- Guides a robot mast's cables and vacuum hose down through a hollow reducer and keeps them off its input shaft, which turns at up to 3,000 rpm.
- It turns with the mast. The lines are clamped to the carriage below, so they turn up to 170° each way inside it.
- Datum: upper face of the mast foot's floor. The floor is 8 mm thick and has a 20 mm hole on the axis, with two M3 threads opposite each other on a 27 mm circle round it.
- Input shaft: 21 mm bore, from 9 to 88 mm below the datum.
- The lower cable clamp begins 95 mm below the datum.
- Above the floor, a circle of 56 mm is free between screw heads.
- The lines are up to 4 mm thick and form a bundle of about 8 mm.
- ISO Class 3 air: nothing may chafe or shed. 300 a year.

Lines that touched a shaft at 3,000 rpm would soon be cut, so a tube that turns only with the mast stands between them. It reaches 90 mm below the floor's face, 2 mm past the shaft's end and 5 mm short of the clamp.

The shaft's bore sets the diameters. At 19.5 mm outside, the sleeve runs 0.75 mm clear all round. A bore of 17 mm leaves a wall of 1.25 mm and gives the rest to the lines. In the floor it is 19.9 mm across, which centres it in the 20 mm hole, and a 34 mm flange with two M3 screws holds it upright.

I turn it from acetal, which is slippery against cable jackets and needs no grease. The lines shift against both mouths at every turn of the mast, so the upper one is rounded to 2 mm and the lower one to 0.8 mm.

CAD program (FreeCAD, mm):

```python
"""Cable sleeve. Turns with the mast and keeps the lines off the reducer's fast input shaft."""

import math
import FreeCAD as App
import Part
from FreeCAD import Vector

DECK_Z = 88
DECK_SEAT = 12
THETA_H = 46
THETA_BORE = 21
THETA_Z = DECK_Z + DECK_SEAT
THETA_PULLEY_Z = 66
FOOT_Z = THETA_Z + THETA_H
FOOT_FLOOR = 8
SLEEVE_D = THETA_BORE - 1
SLEEVE_BORE = 17
SLEEVE_FLANGE = (34, 2)  # diameter, thickness
SLEEVE_PCD = 27
GAP = 0.5
CLEARANCE = {2: 2.4, 2.5: 2.9, 3: 3.4, 4: 4.5, 5: 5.5, 6: 6.6}
SLIP = 0.05  # off the radius of the pilot


def polar(r, angle):
    return r * math.cos(math.radians(angle)), r * math.sin(math.radians(angle))


def bolt_circle(pcd, count, start=0):
    return [polar(pcd / 2, start + 360 * k / count) for k in range(count)]


def disc(d, z0, z1, at=(0, 0)):
    return Part.makeCylinder(d / 2, z1 - z0, Vector(*at, z0))


def rim(part, d, z):
    return [e for e in part.Edges if isinstance(e.Curve, Part.Circle)
            and abs(e.Curve.Radius - d / 2) < 0.01 and abs(e.Curve.Center.z - z) < 0.01]


SLEEVE_HOLES = bolt_circle(SLEEVE_PCD, 2)
SLEEVE_END = THETA_PULLEY_Z - 2 - FOOT_Z - FOOT_FLOOR

flange_d, flange_t = SLEEVE_FLANGE
sleeve = disc(SLEEVE_D - 2 * SLIP, -FOOT_FLOOR, 0)
sleeve = sleeve.fuse(disc(SLEEVE_D - GAP, SLEEVE_END, 0))
sleeve = sleeve.fuse(disc(flange_d, 0, flange_t)).removeSplitter()
sleeve = sleeve.cut(disc(SLEEVE_BORE, SLEEVE_END, flange_t)).removeSplitter()
sleeve = sleeve.makeFillet(flange_t, rim(sleeve, SLEEVE_BORE, flange_t))
sleeve = sleeve.makeFillet(0.8, rim(sleeve, SLEEVE_BORE, SLEEVE_END))
for at in SLEEVE_HOLES:
    sleeve = sleeve.cut(disc(CLEARANCE[3], 0, flange_t, at))

result = sleeve
Part.show(result)
```
